Three phase cores, each 1.5 mm over the insulation, drop into a motor through a window in its aluminium shell: a round-ended slot of 16.4 × 3.2 mm. The cores lie on the slot's centre line, at its middle and 6.2 mm to either side. The shell is 2.5 mm thick at the slot's middle. The part must keep the cores off the metal edge and hold back epoxy resin while the winding below is potted. It must not fall through, and outside the shell it may spread no more than 1.85 mm either side of the slot's long centre line, because a seal runs there. It later sees about 110 °C. Annual need: 30,000.

To dam liquid resin the part has to fill the slot and close round each core, so it is rubber, pressed in a shut mould. NBR takes the handling and the resin; 110 °C is near its limit, but once the epoxy has set the dam's work is done.

The body is 16.8 × 3.6 mm, 0.4 mm over the slot both ways, so it grips all round. It is 2.4 mm deep and ends just short of the shell's inner face.

Above the shell a 1 mm thick head runs 1 mm past each end of the slot and stops the part from falling through. Sideways the head is no wider than the body, which keeps it clear of the seal.

The three holes are moulded at 1.6 mm for the 1.5 mm cores, and the squeeze of the slot closes them round the insulation. Each has 1 mm of rubber on either side.

The model, in CadQuery:

```python
"""Core grommet. It keeps the phase cores off the window's edge and dams the potting; its ears lie on the shell."""

import cadquery as cq

WINDOW_L = 16.4
WINDOW_W = 3.2
GROMMET_T, GROMMET_EAR, GROMMET_GRIP = 2.4, 1, 0.4
PAD_Y = 21.5
PAD_PITCH = 6.2
CORE_WIRE_D = 1.5
PADS = [(k * PAD_PITCH, PAD_Y) for k in (1, 0, -1)]

plug = (
    cq.Workplane("XY")
    .slot2D(WINDOW_L + GROMMET_GRIP, WINDOW_W + GROMMET_GRIP)
    .extrude(-GROMMET_T)
)
ears = (
    cq.Workplane("XY")
    .slot2D(WINDOW_L + 2 * GROMMET_EAR, WINDOW_W + GROMMET_GRIP)
    .extrude(GROMMET_EAR)
)
grommet = (
    plug.union(ears)
    .faces(">Z")
    .workplane(origin=(0, 0, 0))
    .pushPoints([(x, 0) for x, y in PADS])
    .hole(CORE_WIRE_D + 2 * 0.05)
)

result = grommet
```
